Two angular contact bearings, 12 x 32 x 10 mm, hold the ball screw of an electric cylinder. Their outer rings seat on either side of a housing shoulder, 10 mm wide with a 27 mm bore. A part is needed between their inner rings.
- It slides by hand onto a 12 mm journal, over an M12 x 1 thread.
- It sets the preload: with the inner rings clamped solid, 300 N must remain, whatever the tolerances of shoulder and bearings.
- The locknut is tightened to 8 N m.
- It turns at 3,840 rpm and may touch only the inner rings, which are about 20 mm across.
- 400 a year.

Preload depends on about a hundredth of a millimetre between shoulder width and spacer length, as each bearing yields only some 0.005 mm under 300 N. Holding every piece that closely would cost more than fitting one, so this ring is turned slightly over 10 mm long and then ground to suit its own cap and bearings. Its faces must be parallel within 0.005 mm, or the inner rings would tilt.

The locknut's 8 N m gives roughly 8 / (0.2 × 0.012) = 3.3 kN of clamping. On the 86 mm² of face left inside the edge breaks, that is 39 MPa, which 42CrMo4 carries with little strain. Between the edge breaks the ring has its full 113 mm², and the clamping still shortens it by 3,300 / 113 / 210,000 × 10 = 0.0014 mm, a seventh of that hundredth, so the ring is ground that much longer.

The outside is 17 mm: smaller than the inner rings, and 5 mm clear of the still shoulder all round. The bore is 12.04 mm, so the ring slides on over the thread. All edges are broken by 0.3 mm, which keeps burrs off the ground faces.

The model, in build123d:

```python
"""Bearing spacer. Between the inner rings. It is ground to suit the cap's shoulder and the two bearings, so that the clamped stack leaves 300 N of preload."""

from build123d import *

SMALL_EDGE = 0.3
FIT = 0.04  # play of a spigot or journal
THRUST_BORE = 12
SHOULDER_W = 10
SPACER_D = 17


def section(points):
    """A half section from (diameter, z) corners, to be revolved about z."""
    with BuildSketch(Plane.XZ) as sketch:
        with BuildLine():
            Polyline(*[(d / 2, z) for d, z in points], close=True)
        make_face()
    return sketch.sketch


def ring(bore, outside, z0, z1, edge):
    """The half section of a ring with its four edges broken."""
    return section([(bore + 2 * edge, z0), (outside - 2 * edge, z0), (outside, z0 + edge), (outside, z1 - edge),
                    (outside - 2 * edge, z1), (bore + 2 * edge, z1), (bore, z1 - edge), (bore, z0 + edge)])


with BuildPart() as part:
    revolve(ring(THRUST_BORE + FIT, SPACER_D, 0, SHOULDER_W, SMALL_EDGE), Axis.Z)

result = part.part
```
